- End of a tripod leg on a stage or school floor; it must grip without marking.
- The leg ends in two parallel steel strips, each 15 mm high and 4 mm thick, with a 1.2 mm gap between them. Their ends are rounded over the full height.
- Datum: the strips' tip. The pair runs straight for at least 45 mm behind it.
- The leg normally meets the floor at 40 degrees, but players set the spread by eye, so that angle varies.
- Load: up to 225 N, with drumming on top.
- It must stay on when the set is dragged, and keep the strips from rattling.
- 9,000 a year.

Since the leg's angle is never quite the same, the sole is an arc with a 23.5 mm radius. It offers the same rounded contact whether the leg is set flatter or steeper.

The material is EPDM rubber, compression moulded, with a slide that forms the pocket. The order must name a non-marking compound, filled with silica, because the carbon black in ordinary EPDM can leave dark scuffs on the floor. The pocket takes both strips together, about 35 mm deep. It is 8.4 mm wide for a pair that measures 9.2 mm, and 14.2 mm high for 15 mm strips, so the rubber squeezes them and holds the foot on without a fastener. That squeeze also damps any rattle.

The body widens from 22 mm at the mouth to 33 mm at the toe, to give a broader tread. Grooves across the sole give it edges to grip with, and more run across the top. Nearly 20 mm of rubber lies between the steel and the floor.

The model, in FreeCAD:

```python
"""Foot.

The origin is at the pocket's mouth, midway between the strips and at half their height.
x runs along the leg to the strips' tip, the brief's datum, at x = 35.5; the sole is on the -z side.
"""

import math

import FreeCAD as App
import Part
from FreeCAD import Vector

BAR_W = 15
BAR_T = 4
LEG_GAP = 5.6
LEG_RUNS = ((41, 10), (275, 25), (97, 40))  # length and fall of each straight
FOOT_AT = 385
PINCH = (LEG_GAP + BAR_T) / 2
JOGGLES = ((14, PINCH), (31, 15.5), (143, 15.5), (162, PINCH), (192, PINCH), (212, 18), (302, 13.5), (349, 13.5), (367, 2.6))  # along the leg, aside
FOOT_W, TOE_W, FOOT_TOP, HEEL, HEEL_R, FOOT_GRIP = 22, 33, 10.5, (35, 1), 23.5, 0.4


def extrude_both(edges, distance):
    """Extrudes a closed profile in the xz plane by a distance to each side."""
    face = Part.Face(Part.Wire(edges))
    return face.translated(Vector(0, -distance, 0)).extrude(Vector(0, 2 * distance, 0))


def foot_pocket():
    """Grips the ends of both strips."""
    depth = sum(run for run, _ in LEG_RUNS) - FOOT_AT
    height = BAR_W - 2 * FOOT_GRIP
    end = depth + FOOT_GRIP
    bottom, top = Vector(end, 0, -height / 2), Vector(end, 0, height / 2)
    arc = Part.Arc(bottom, Vector(end + height / 2, 0, 0), top).toShape()
    sides = Part.makePolygon([top, Vector(-1, 0, height / 2), Vector(-1, 0, -height / 2), bottom])
    return extrude_both([arc] + sides.Edges, JOGGLES[-1][1] + BAR_T / 2 - FOOT_GRIP)


def on_sole(angle):
    """Point of the sole's arc at an angle in degrees."""
    a = math.radians(angle)
    return Vector(HEEL[0] + HEEL_R * math.cos(a), 0, HEEL[1] + HEEL_R * math.sin(a))


toe = HEEL[0] + HEEL_R + 4
sole_start, sole_end = -105, -10
back, front = on_sole(sole_start), on_sole(sole_end)
# the straights leave the sole along its tangents
mouth = Vector(0, 0, back.z + back.x / math.tan(math.radians(sole_start)))
tip = Vector(front.x - (FOOT_TOP - front.z) * math.tan(math.radians(sole_end)), 0, FOOT_TOP)

plan = Part.Face(Part.makePolygon([
    Vector(-1, -FOOT_W / 2, -TOE_W),
    Vector(toe, -TOE_W / 2, -TOE_W),
    Vector(toe, TOE_W / 2, -TOE_W),
    Vector(-1, FOOT_W / 2, -TOE_W),
    Vector(-1, -FOOT_W / 2, -TOE_W),
])).extrude(Vector(0, 0, 2 * TOE_W))

sole = Part.Arc(back, on_sole((sole_start + sole_end) / 2), front).toShape()
straights = Part.makePolygon([front, tip, Vector(0, 0, FOOT_TOP), mouth, back])
foot = extrude_both([sole] + straights.Edges, TOE_W).common(plan)
foot = foot.makeFillet(2.5, foot.Edges)

# grooves across the top and round the sole
top_ribs = [
    Part.makeCylinder(1.2, 2 * TOE_W, Vector(x, -TOE_W, FOOT_TOP + 0.4), Vector(0, 1, 0))
    for x in range(8, 56, 7)
]
sole_ribs = [
    Part.makeCylinder(
        2.2,
        2 * TOE_W,
        Vector(
            HEEL[0] + (HEEL_R + 0.3) * math.cos(math.radians(-82 + i * 110 / 5)),
            -TOE_W,
            HEEL[1] + (HEEL_R + 0.3) * math.sin(math.radians(-82 + i * 110 / 5)),
        ),
        Vector(0, 1, 0),
    )
    for i in range(5)
]

result = foot.cut(top_ribs + sole_ribs + [foot_pocket()])
Part.show(result)
```
